A pack of thin brake discs locks a rotary table. A ring-shaped piston squeezes it by air and springs, and backs off by air. Twelve a year are needed. Distances run rearward from the pack's face.

- Cylinder: bore 350 from 14 to 33, with an O-ring in it; bore 400 behind that. The air port for release is at 38, the one for clamping at 70. An O-ring may run on the 400 bore only between 46 and 62.
- A fixed boss inside, 300 across, carries an O-ring at about 54.
- A fixed end plate stops the piston at 73.5.
- Travel 1.5 to the pack, then about 1 more as the pack closes.
- Twelve springs on a 350 circle push on its back, 890 N each clamped and 1090 N released. Two 16 mm pins on the same circle, opposite each other and each midway between two springs, stand 16 out of the end plate.
- Clamp with at least 30 kN of air force at 5.5 bar; release at 5 bar.
- Lightly oiled air for release, dry air for clamping; thousands of strokes.

Working back from the forces: a 400 mm head round a 300 mm boss offers 55,000 mm², or 30.2 kN at 5.5 bar. The step from 400 to 350 mm offers 29,500 mm², or 14.7 kN at 5 bar, against 12 × 1090 N = 13.1 kN of springs. That leaves 1.6 kN for the friction of the O-rings, which has to be tested.

The length is the 73.5 mm available less the 1.5 mm of travel to the pack: 72 mm. The head takes 31 mm of that and carries its O-ring 18 mm from the back, so the ring stays on plain bore, between the ports, at both ends of travel. Head and nose have 0.15 mm of play in their bores.

The piston is turned from a tempered 42CrMo4 ring and nitrided, because O-rings rub on its nose and bore and steel presses on its face. Those surfaces are ground. The boss's O-ring meets only the dry clamping air, so it and the piston's bore are greased at assembly. On the pack, 41 kN spreads to 1.7 MPa. Two holes of 16.2 mm, 18 mm deep, slide on the pins and stop the ring creeping round under its springs.

The model, in CadQuery:

```python
"""Clamp piston; its back is on z = 0, and z runs forward to the pack."""

import cadquery as cq

EASY = 0.15
PISTON_D = 400
PISTON_NOSE = 350
PISTON_BORE = 300
PISTON_L = 72
PISTON_HEAD = 31
GUIDE_PINS = (350, 2, 90)
GUIDE_HOLE = 16.2
GUIDE_DEEP = 18
PISTON_RING_Z = 18
CORD = 5


def turned(*profile):
    """Revolves (diameter, z) corners about z."""
    return cq.Workplane("XZ").polyline([(d / 2, z) for d, z in profile]).close().revolve(360, (0, 0), (0, 1))


def groove_section(face_d, z, cord):
    """Groove for an O-ring that is squeezed by a fifth."""
    return recess(face_d - 1.6 * cord, face_d + 1, z - 0.64 * cord, z + 0.64 * cord)


def recess(inside, outside, start, end):
    return [(inside, start), (outside, start), (outside, end), (inside, end)]


def undercut(d, shoulder, width, depth=0.5):
    """Run-out for the grinding wheel beside a shoulder."""
    return recess(d - 2 * depth, d + 1, shoulder, shoulder + width)


HEAD_FIT, NOSE_RUN = (d - EASY for d in (PISTON_D, PISTON_NOSE))
PISTON_SECTION = [(PISTON_BORE + 3, 0), (HEAD_FIT - 8, 0), (HEAD_FIT, 6), (HEAD_FIT, PISTON_HEAD - 1), (HEAD_FIT - 2, PISTON_HEAD), (NOSE_RUN, PISTON_HEAD), (NOSE_RUN, PISTON_L - 4), (NOSE_RUN - 3, PISTON_L),
                  (PISTON_BORE, PISTON_L), (PISTON_BORE, 4)]

pin_circle, pin_count, pin_first = GUIDE_PINS
guide_holes = (
    cq.Workplane("XY")
    .polarArray(pin_circle / 2, pin_first, 360, pin_count)
    .circle(GUIDE_HOLE / 2)
    .extrude(GUIDE_DEEP)
)

result = (
    turned(*PISTON_SECTION)
    .cut(turned(*groove_section(PISTON_D, PISTON_RING_Z, CORD)))
    .cut(turned(*undercut(PISTON_NOSE, PISTON_HEAD, 3)))
    .cut(guide_holes)
)
```
